On an orchard robot, folding masts hold swinging arms out to the trees. This is a mast's upper piece. Heights run from the fold axis. Its lower end stands in a sleeve that is 31 × 41 mm inside and ends at 360 mm; the sleeve can be drilled, and must stay free below 200 mm. At 690 mm a 12 mm shaft crosses parallel to the 41 mm side and turns the arm. The shaft's gear motor sits on one face, and has two M4 threads 32 mm above and below the shaft. The arm moves on the opposite face. A branch may push with 50 N at the shaft's height, from any side. Low weight matters, because a small gear motor lifts it all. Forty are used each year.

Box tube fits the sleeve and gives flat faces for the motor. I take aluminium of 30 × 40 × 2 mm, which leaves 0.5 mm all round in the sleeve. It runs from 250 to 740 mm and weighs 0.35 kg. In its weaker direction the push gives 50 × 330 / 2,485 = 6.6 MPa at the sleeve's mouth, so stiffness and handling set the wall, not strength.

The 110 mm overlap takes two cross bolts at 280 and 335 mm. Their holes are 12 mm, to hold spacers that keep the bolts from crushing the walls. At 690 mm a 16 mm hole is reamed through both walls, so one long bush guides the shaft. The motor's screws go in from inside the tube, and 9 mm holes in the opposite wall let their heads and the key pass. Sawing, drilling and reaming are enough.

The part in FreeCAD (millimetres):

```python
"""Mast."""

import FreeCAD as App
import Part
from FreeCAD import Vector

X = Vector(1, 0, 0)
Y = Vector(0, 1, 0)
CLEAR = {3: 3.4, 4: 4.5, 5: 5.5, 6: 6.6, 8: 9, 10: 11, 12: 13.5}
SLEEVE = (35, 45)
MAST, MAST_FOOT, MAST_TOP = (30, 40), 250, 740
MAST_BOLTS = (280, 335)
ARM_AT = 690
ARM_MOTOR_SCREWS = (-32, 32)
BUSH_D = 16


def steps(*rows):
    """(diameter, to) rows after a starting height, as (diameter, from, to)."""
    ends = [rows[0], *(z for _, z in rows[1:])]
    return [(d, z0, z1) for (d, z1), z0 in zip(rows[1:], ends)]


MAST_SPACER = steps(2.03 - SLEEVE[0] / 2, (11.9, SLEEVE[0] / 2 - 2.03)), steps(2.03 - SLEEVE[0] / 2, (CLEAR[6], SLEEVE[0] / 2 - 2.03))


def holes(shape, d, points, way, length):
    return shape.cut([Part.makeCylinder(d / 2, length, Vector(*p), way) for p in points])


def rounded_box(w, h, length, radius, start):
    """Box along z, centred on the axis, its long edges rounded."""
    box = Part.makeBox(w, h, length, Vector(-w / 2, -h / 2, start))
    return box.makeFillet(radius, [e for e in box.Edges if e.BoundBox.ZLength > length / 2])


def tube(w, h, wall, length, start=0):
    """Box tube along z."""
    outer = rounded_box(w, h, length, wall + 1, start)
    inner = rounded_box(w - 2 * wall, h - 2 * wall, length + 2 * w, 1, start - w)
    return outer.cut(inner)


w, h = MAST
mast = tube(w, h, 2, MAST_TOP - MAST_FOOT, start=MAST_FOOT)
mast = holes(mast, MAST_SPACER[0][0][0] + 0.1, [(-w / 2, 0, z) for z in MAST_BOLTS], X, w)
mast = holes(mast, BUSH_D, [(0, -h / 2, ARM_AT)], Y, h)
mast = holes(mast, CLEAR[4], [(0, -h / 2, ARM_AT + z) for z in ARM_MOTOR_SCREWS], Y, h)
mast = holes(mast, 9, [(0, h / 2, ARM_AT + z) for z in ARM_MOTOR_SCREWS], -Y, 2)

result = mast.removeSplitter()
Part.show(result)
```
